When a fuse link melts, this small lever unlatches the fuse holder and starts pulling the link's tail out. Until then the taut tail holds it up.

It turns on a 6 mm shaft, in a bay 21 mm wide. From the shaft, x points toward the fuse tube and z up along it.
- Latch: a tooth 24 mm wide has its front at x = 14 and its lower edge at z = 7.5. Hold it back against roughly 50 N.
- Tail: up to 5 mm thick, pulling less than 44 N. It comes down from the tube, bends round the lever near (38, -14) and runs back to (-12, -10).
- Spring: a coil on the shaft, 10.6 mm across and 15.5 long, presses the lever down with a 20 mm leg. Its torque changes by 330 N mm over the travel.
- End of travel: after 71°, on an edge at (-8.5, -8).

It must work wet and iced, 20,000 a year.

The lever has to latch, guide a tail and hold a spring while staying light enough to flip fast. A channel folded from 1.2 mm stainless sheet does all three, and a progressive die makes it cheaply.

It is 20 mm wide, 0.5 clear of the bay each side. The 17.6 mm between its flanges takes the coil. Ears with 6.2 mm holes turn on the shaft.

Each flange carries a finger that stands 0.1 mm in front of the tooth and overlaps it by 4 mm. As the lever turns down, the fingers move away from the tooth, so they don't jam.

The web slopes down 22° and its tip curls up by 75°. The tail thus bends round a 10 mm radius instead of an edge, in a fork 5.4 mm wide. It acts on a lever of about 27 mm, so the spring's change adds only 330 / 27 = 12 N to the pull, besides preload, friction and the latch's push.

The part in CadQuery (millimetres):

```python
"""Flipper."""

from math import cos, radians, sin, tan
import cadquery as cq

CORNER_R = 3
DETENT_X = 10
TOOTH_T = 4
FINGER_TOP = 11.5
SHAFT_HOLE = 6.2
FLIPPER_W, FLIPPER_T, FLIPPER_R, FLIPPER_DROP, FLIPPER_SLOPE, EAR_R = 20, 1.2, 1.2, 8, 22, 6
FLANGE_RUN, CURL_AT, CURL_R, CURL_ANGLE, CURL_LEG = (-2, 27), 36, 9, 75, 11
FORK_SLOT, FORK_DEPTH = 5.4, 3  # takes the 5 mm tail of a 100 A link


def polar(start, length, angle):
    return start[0] + length * cos(radians(angle)), start[1] + length * sin(radians(angle))


def on_web(run, rise):
    """A point so far along the flipper's web, and so far above its underside."""
    return polar(polar((0, 0), run, -FLIPPER_SLOPE), rise - FLIPPER_DROP, 90 - FLIPPER_SLOPE)


CURL_CORNER = on_web(CURL_AT, FLIPPER_T / 2)
FLIPPER_LINE = [on_web(FLANGE_RUN[0], FLIPPER_T / 2), CURL_CORNER, polar(CURL_CORNER, CURL_LEG, CURL_ANGLE - FLIPPER_SLOPE)]


def strip(line, thickness, radius, width):
    """Sheet bent along a middle line, with that inside radius and round corners at its end."""
    (x0, z0), corner, (x1, z1) = line
    setback = (radius + thickness / 2) * tan(radians(CURL_ANGLE / 2))
    path = (
        cq.Workplane("XZ")
        .moveTo(x0, z0)
        .lineTo(*polar(corner, -setback, -FLIPPER_SLOPE))
        .tangentArcPoint(polar(corner, setback, CURL_ANGLE - FLIPPER_SLOPE), relative=False)
        .lineTo(x1, z1)
    )
    nearest = cq.selectors.NearestToPointSelector
    return (
        cq.Workplane(cq.Plane((x0, 0, z0), (0, 1, 0), (corner[0] - x0, 0, corner[1] - z0)))
        .rect(width, thickness)
        .sweep(path)
        .edges(nearest((x1, -width / 2, z1)) + nearest((x1, width / 2, z1)))
        .fillet(CORNER_R)
    )


def flipper_side():
    """Corners (x, z) of a flipper's flange, above its bend: ear, latch finger and rim."""
    foot, finger = FLIPPER_T + FLIPPER_R, DETENT_X + TOOTH_T + 0.1
    return [on_web(FLANGE_RUN[0], foot), (*on_web(-EAR_R, foot + 3), 3), (*on_web(-EAR_R, FLIPPER_DROP + EAR_R), 5), (6, 4), (finger, 4, 1),
            (finger, FINGER_TOP, 0.8), (finger + 4, FINGER_TOP, 2), (*on_web(17, 6), 1.5), (*on_web(FLANGE_RUN[1], 6), 3), on_web(FLANGE_RUN[1], foot)]


start, tip = on_web(FLANGE_RUN[0], 0), FLIPPER_LINE[-1]
along = polar((0, 0), 1, -FLIPPER_SLOPE)
foot = FLIPPER_T + FLIPPER_R

# bend under the flange
centre = (foot - FLIPPER_W / 2, foot)
bend = (
    cq.Workplane(cq.Plane((start[0], 0, start[1]), (0, 1, 0), (along[0], 0, along[1])))
    .moveTo(centre[0] - foot, foot)
    .threePointArc(polar(centre, foot, 225), (centre[0], 0))
    .lineTo(centre[0], FLIPPER_T)
    .threePointArc(polar(centre, FLIPPER_R, 225), (centre[0] - FLIPPER_R, foot))
    .close()
    .extrude(FLANGE_RUN[1] - FLANGE_RUN[0])
)

side = (
    cq.Workplane("XZ", origin=(0, -FLIPPER_W / 2, 0))
    .circle(SHAFT_HOLE / 2)
    .polyline([c[:2] for c in flipper_side()])
    .close()
    .extrude(-FLIPPER_T)
)
for x, z, radius in [c for c in flipper_side() if len(c) == 3]:
    corner = (x, (FLIPPER_T - FLIPPER_W) / 2, z)
    side = side.edges(cq.selectors.NearestToPointSelector(corner)).fillet(radius)

# fork for the link's tail
fork = (
    cq.Workplane("XY")
    .box(2 * FORK_DEPTH, FORK_SLOT, 2 * FLIPPER_T)
    .rotate((0, 0, 0), (0, 1, 0), FLIPPER_SLOPE - CURL_ANGLE)
    .translate((tip[0], 0, tip[1]))
)

result = (
    side.union(bend)
    .mirror("XZ", union=True)
    .union(strip(FLIPPER_LINE, FLIPPER_T, CURL_R, FLIPPER_W - 2 * foot))
    .cut(fork)
)
```
